Round the quartz dome of a spacecraft's star sensor lies the flat front of a bright metal cowl, and it throws light into the dome. We want that front covered with something dark, which also holds the cowl down.

All radii are from the sensor's axis. The dome's edge is at 100 mm. The cowl's flat runs from 102 to 171 mm, then rounds off backward; its raw inner edge should disappear too. Six M5 threads in the sensor lie on a 118 mm radius, 60 degrees apart, and the cowl has matching clearance holes.

The part sees launch vibration, sunlight and vacuum, and fingers during cleaning. Make two a year.

A flat ring does both jobs. It is cut from 1.5 mm aluminium 5052 and painted black, so the bright front vanishes behind a dark surface.

The inner radius is 101 mm. That stays 1 mm clear of the dome, and covers the cowl's raw edge by 1 mm. The outer radius of 170 mm stops 1 mm before the cowl starts to round off, so the ring lies flat everywhere and no edge stands free.

Six 5.5 mm holes on the 118 mm radius take the M5 screws, which clamp ring and cowl together. They lie near the inner edge, where a gap would show light to the dome.

Laser cutting suits two a year. The outer and inner edges are broken 0.3 mm before painting: they no longer cut fingers, and paint holds better on them than on a sharp corner.

The model, in CadQuery:

```python
"""Head face."""

import cadquery as cq

CLEAR = {3: 3.4, 4: 4.5, 5: 5.5, 6: 6.6, 8: 9, 12: 13.5, 24: 24.5}  # ISO 273
EDGE_BREAK = 0.3

HEAD_FACE_R = 172
HEAD_T = 1.5
DOME_R = 100

outer = HEAD_FACE_R - 2
inner = outer - (HEAD_FACE_R - DOME_R - 3)

result = (
    cq.Workplane("XY")
    .circle(outer)
    .circle(inner)
    .extrude(HEAD_T)
    .edges("%CIRCLE")
    .chamfer(EDGE_BREAK)
    .faces(">Z")
    .workplane(origin=(0, 0, HEAD_T))
    .polarArray(118, 30, 360, 6)
    .hole(CLEAR[5])
)
```
